Each side of a desert rover carries a removable hollow pod of 2 mm aluminium 5052 that houses a stop switch's contacts, and its open underside needs closing against stones and spray, which takes 40 pieces a year. Measured from the body's wall, 3 mm above the pod's lower corners, the space is a symmetrical trapezoid 338.3 mm wide at the wall and 215.8 mm wide at the nose, 195.4 mm out, and the pod's walls lean inward towards the bottom. The piece must leave with the pod, carries no load beyond thrown gravel, and mustn't let water stand inside.

This is a closing plate that belongs to the pod and not to the body. It is laser-cut from 2 mm 5052, the pod's own alloy and thickness, so the two weld together readily and take one powder coat.

The outline follows the pod's inner faces with a 0.2 mm gap: 337.7 mm at the body, 215.5 mm at the nose and 194.9 mm deep. The gap suits a weld run edge to face. Along the body's wall the same gap stays open, so the pod can be unbolted with its floor in place.

The walls lean inward, so the outline is taken at the plate's lower face, where the space is narrowest. The gap opens towards the upper face, to 0.7 mm at the sides and 1.1 mm at the nose, so the weld is run from below.

A 5 mm drain hole on the centre line, 30 mm from the body, lets water out. The plate needs no folds, because the welded pod walls hold its three outer edges.

The part in FreeCAD (millimetres):

```python
"""Pod floor, drawn where it sits on the rover's right side.

x = 0 is the rover's middle and the wall of its body, the tub, stands at x = 194; z = 0 is the plate's lower face.
POD_Z and POD_FLOOR_Z are heights above the ground.
"""

import math
import FreeCAD as App
import Part
from FreeCAD import Vector

X = Vector(1, 0, 0)
Y = Vector(0, 1, 0)
Z = Vector(0, 0, 1)
FIT_GAP = 0.2


def sin(degrees):
    return math.sin(math.radians(degrees))


TUB_W = 388
POD_Z, POD_SLOPE, POD_L, POD_ROOT_W, POD_NOSE_W, POD_T = 380, 10, 222, 380, 224, 2
POD_NOSE_FOLD = 106
POD_END_FOLD = 100
POD_FLOOR_Z = 279


def folded(a, b, angle, t):
    """A point and the normal of the leg beyond a bend of radius t at the edge a-b. The metal lies left of a-b, from z = 0 to t; the leg folds down by angle."""
    start, end = Vector(*a), Vector(*b)
    axis = start - Z * t
    turn = App.Rotation(start - end, -angle)
    return axis + turn.multVec((start + end) * 0.5 - axis), turn.multVec(Z)


POD = App.Placement(
    Vector(TUB_W / 2 + POD_T * (2 + sin(POD_SLOPE)), 0, POD_Z),
    App.Rotation(Y, POD_SLOPE),
)  # the right pod's top
POD_TOP = [(0, -POD_ROOT_W / 2), (POD_L, -POD_NOSE_W / 2), (POD_L, POD_NOSE_W / 2), (0, POD_ROOT_W / 2)]
POD_FOLDS = [(POD_TOP[k], POD_TOP[k + 1], angle) for k, angle in enumerate((POD_END_FOLD, POD_NOSE_FOLD, POD_END_FOLD))]


def pod_corners(z):
    """The plate's corners (x, y) at height z: FIT_GAP clear of the tub's wall and of the pod's three walls."""
    planes = [(Vector(TUB_W / 2 + FIT_GAP, 0, 0), X)]
    for fold in POD_FOLDS:
        point, normal = folded(*fold, POD_T)
        planes.append((POD.multVec(point - normal * FIT_GAP), POD.Rotation.multVec(normal)))

    # each wall's line at height z: nx * x + ny * y = c
    lines = [(n.x, n.y, n.dot(p) - n.z * z) for p, n in planes]
    corners = []
    for (a1, b1, c1), (a2, b2, c2) in zip(lines, lines[1:] + lines[:1]):
        det = a1 * b2 - a2 * b1
        corners.append(((c1 * b2 - c2 * b1) / det, (a1 * c2 - a2 * c1) / det))
    return corners


points = [Vector(x, y, 0) for x, y in pod_corners(POD_FLOOR_Z)]
floor = Part.Face(Part.makePolygon(points + points[:1])).extrude(Z * POD_T)
floor = floor.cut(Part.makeCylinder(5 / 2, POD_T + 2, Vector(TUB_W / 2 + 30, 0, -1)))  # drain

result = floor
Part.show(result)
```
